The power transistors of a small motor controller face an aluminium cover, and they must pass their heat into it without touching it electrically. The pocket in the cover has a flat floor shaped as a cross: 34.8 x 8.2 mm and 28.8 x 14.4 mm, sharing one centre. Transistor tops stand 0.36 mm above that floor, and the ends of soldered motor pins stand 1.0 mm above it. Supply is 8.4 V at most. The part goes into the cover before the cover is closed, and has to stay put while it is turned over. 1,500 sets a year are assembled by hand.

Heat needs firm contact on every transistor, and their heights vary with the solder. A soft sheet thicker than the gap deals with both. Thermal silicone 0.5 mm thick is pressed in by 0.14 mm, or 28 per cent, at each transistor. The ends of the motor pins stay 0.5 mm above it.

The outline is the same cross as the pocket, 34.4 x 7.8 mm and 28.4 x 14 mm. That is 0.2 mm smaller all round, so it drops in by hand without curling up at the walls, and it covers nearly the whole floor. All its corners are rounded.

The sheet is bought with adhesive on one side, which holds it while the cover is turned over. A steel-rule die cuts the outline in one stroke, and there are no holes to line up.

The model, in CadQuery:

```python
"""Insulating pad."""

import cadquery as cq

BOARD_SIZE = (36, 15.6)
BOARD_SHOULDER = (30, 9.4)
BOARD_CORNER = 1.2
BOARD_PLAY, LEDGE, PAD_THICK = 0.2, 0.6, 0.5  # the transistors' tops, 0.36 above the pocket's floor, press 0.14 into the pad

grow = -LEDGE - BOARD_PLAY

pad = (
    cq.Workplane("XY")
    .rect(BOARD_SIZE[0] + 2 * grow, BOARD_SHOULDER[1] + 2 * grow)
    .extrude(PAD_THICK)
    .union(
        cq.Workplane("XY")
        .rect(BOARD_SHOULDER[0] + 2 * grow, BOARD_SIZE[1] + 2 * grow)
        .extrude(PAD_THICK)
    )
    .edges("|Z")
    .fillet(BOARD_CORNER + BOARD_PLAY)
)

result = pad
```
